- Raises and holds a robot's mast column by a vertical rack.
- Rack: module 5, 20° pressure angle, 60 mm wide. Its pitch line is 50 mm from the shaft's axis.
- Shaft: Ø24.97, with a key 8 mm wide and 44 mm long, centred on the rack's middle plane.
- Side plates stand 85 mm either side of that plane; the shaft runs through both.
- The column weighs 880 N with all it carries. The drive can push with 1.9 kN continuously and 5 kN at peak, at 250 mm/s.
- The pinion must not wander along the shaft.
- Some paint dust gets past the guard. A broken tooth would drop the column.
- Yearly need: 100.

A 50 mm pitch radius in module 5 means 20 teeth. The face is 50 mm wide, so it stays on the 60 mm rack with 5 mm of sideways error either way. At 5 kN the tooth root sees about 5,000 / (50 × 5 × 0.32) = 62 MPa. The margin is deliberate, since the column hangs on these teeth.

The blank is turned from C45, its keyway broached and its teeth hobbed. The teeth are then induction hardened against abrasive dust, while the core stays tough.

The key is the harder-worked joint. At peak, 250 N·m on a 12.5 mm radius is 20 kN, which presses on 44 × 3 mm of key with about 150 MPa.

A Ø50 hub, 20 mm long, stands beside the teeth. It gives an M8 set screw a place to grip the shaft without cutting into a tooth, a quarter turn from the keyway.

The part in FreeCAD (millimetres):

```python
"""Lift pinion. z runs along the shaft, from the end of the teeth away from the hub; the rack's middle plane is at z = 25."""

import math
import FreeCAD as App
import Part
from FreeCAD import Vector

LIFT_MODULE = 5
LIFT_TEETH = 20
LIFT_BACKLASH = 0.3
LIFT_SHAFT = 25
LIFT_KEY = 8
LIFT_PINION_W = 50
LIFT_HUB = (50, 20)
SHAFT_PLAY = 0.03
SIDES = (-1, 1)


def polar(r, angle):
    return Vector(r * math.cos(math.radians(angle)), r * math.sin(math.radians(angle)), 0)


def involute_teeth(module, count, backlash=0):
    """A spur gear with a pressure angle of 20 degrees and a tooth on +x."""
    pitch_r, pressure = module * count / 2, math.radians(20)
    base_r, root_r, tip_r = pitch_r * math.cos(pressure), pitch_r - 1.25 * module, pitch_r + module

    def half_tooth(r):
        roll = math.acos(min(base_r / r, 1))
        return math.degrees((math.pi * module - 2 * backlash) / (4 * pitch_r) + math.tan(pressure) - pressure - math.tan(roll) + roll)

    start_r = max(base_r, root_r)
    radii = [start_r + (tip_r - start_r) * f for f in ((0, 0.12, 0.35, 0.67, 1) if count < 40 else (0, 0.5, 1))]
    foot = [(0.36, 0.04), (0.12, 0.15), (0, 0.37)] if start_r > root_r else []  # the fillet that the hob leaves, in modules up and across
    edges, step, half_foot = [], 360 / count, half_tooth(root_r) + math.degrees(foot[-1][1] * module / root_r if foot else 0)
    for k in range(count):
        for side in SIDES:
            flank = [polar(r, k * step + side * half_tooth(r)) for r in radii]
            half = [Part.Arc(*flank[i:i + 3]).toShape() for i in range(0, len(flank) - 1, 2)]
            if foot:
                arc = [polar(root_r + rise * module, k * step + side * (half_tooth(root_r) + math.degrees(out * module / root_r))) for rise, out in foot]
                half = [Part.Arc(*arc).toShape(), Part.LineSegment(arc[0], flank[0]).toShape()] + half
            if side < 0:  # up one flank and over the tip, then down the other
                edges += half
                edges.append(Part.LineSegment(*(polar(tip_r, k * step + s * half_tooth(tip_r)) for s in SIDES)).toShape())
            else:
                edges += half[::-1]
        edges.append(Part.LineSegment(polar(root_r, k * step + half_foot), polar(root_r, (k + 1) * step - half_foot)).toShape())
    return Part.Face(Part.Wire(edges))


def key_bar(shaft_d, width, length, play=0):
    """A DIN 6885 key or its keyway, on +x."""
    top = shaft_d / 2 + {5: 2, 6: 2.5, 8: 3}[width] + 0.3 * bool(play)
    return Part.makeBox(top, width + play, length, Vector(0, -(width + play) / 2, 0))


module = LIFT_MODULE
teeth = LIFT_TEETH
backlash = LIFT_BACKLASH
width = LIFT_PINION_W
hub = LIFT_HUB
bore = LIFT_SHAFT
key = LIFT_KEY
set_screw = 8

part = involute_teeth(module, teeth, backlash).extrude(Vector(0, 0, width))
part = part.fuse(Part.makeCylinder(hub[0] / 2, hub[1], Vector(0, 0, width))).removeSplitter()
part = part.cut(Part.makeCylinder(bore / 2, width + hub[1]))
part = part.cut(key_bar(bore, key, width + hub[1], SHAFT_PLAY))
part = part.cut(Part.makeCylinder(set_screw / 2, hub[0] / 2 + 1, Vector(0, 0, width + hub[1] / 2), Vector(0, 1, 0)))

result = part
Part.show(result)
```
